- Each end of a grapple's hydraulic cylinder swings on a pin through this piece.
- Datum: pin axis and the middle of the piece's width.
- Pin: 25 mm, running in two bronze bushes, each 32 mm outside and 30 mm long, with grease reaching both.
- Levers on both sides: inner faces 70 mm apart. A 1.5 mm shim and 0.5 mm of play go on each side.
- Cylinder: its end face stands 22 mm from the pin axis. At one end it is a 65 mm disc, at the other a 30 mm rod bevelled down to 14 mm.
- Load: 52 kN pushing, 37 kN pulling, while swinging slowly.
- Grease nipple M6, reachable from above the cylinder.
- Mud; greasing is often late.
- 400 a year.

The same piece serves both ends of the cylinder, which halves the set-ups. It is a ring turned from S355 tube, chosen because it is welded to the cylinder.

The levers leave 70 mm; less shims and play, that is 66 mm. Two 30 mm bushes fill the ends and leave a 6 mm gap in the middle, where the M6 grease hole enters, so one nipple feeds both. The nipple sits 15° off the cylinder's axis, on the side away from the weld.

With 50 mm outside and 32 mm inside, the wall is 9 mm. Under the 37 kN pull, two walls of 9 × 66 mm see 31 MPa, so strength is not what sets it; the wall also gives the nipple its thread.

A flat milled 22 mm from the axis, about 24 mm wide, seats the rod's 14 mm nose or the disc for welding. Only 6 mm of wall stays behind it, so the bush seats are bored after welding.

CAD program (OpenSCAD, mm):

```openscad
// Cylinder eye. Welded by its flat, which faces -x.

$fn = 96;

M6 = [6, 1, 5];
LEAD_IN = 1;
BUSH_D = 32;
SHIM_T = 1.5;
SHIM_PLAY = 0.5;
LEVER_T = 10;
LEVER_Y = [-62, 18, 49];
EYE_D = 50;
EYE_FLAT = 22;
EYE_NIPPLE_ANGLE = 15;
EYE_W = LEVER_Y[1] - LEVER_Y[0] - LEVER_T - 2 * (SHIM_T + SHIM_PLAY);
eps = 1;

// The half section of a ring, with its four edges broken.
module ring_section(bore, outside, start, length, edge) {
    r1 = bore / 2;
    r2 = outside / 2;
    end = start + length;
    polygon([
        [r1 + edge, start], [r2 - edge, start],
        [r2, start + edge], [r2, end - edge],
        [r2 - edge, end], [r1 + edge, end],
        [r1, end - edge], [r1, start + edge]
    ]);
}

// A radial hole through the wall, into the bore.
module grease_hole(outside, z, angle = 0) {
    wall = (outside - BUSH_D) / 2;
    rotate([0, 0, angle])
        translate([outside / 2 + eps, 0, z])
            rotate([0, -90, 0])
                cylinder(d = M6[0], h = wall + 3 + eps);
}

difference() {
    rotate_extrude()
        ring_section(BUSH_D, EYE_D, -EYE_W / 2, EYE_W, LEAD_IN);
    translate([-EYE_FLAT - EYE_D, -EYE_D / 2 - eps, -EYE_W / 2 - eps])
        cube([EYE_D, EYE_D + 2 * eps, EYE_W + 2 * eps]);
    grease_hole(EYE_D, 0, EYE_NIPPLE_ANGLE);
}
```
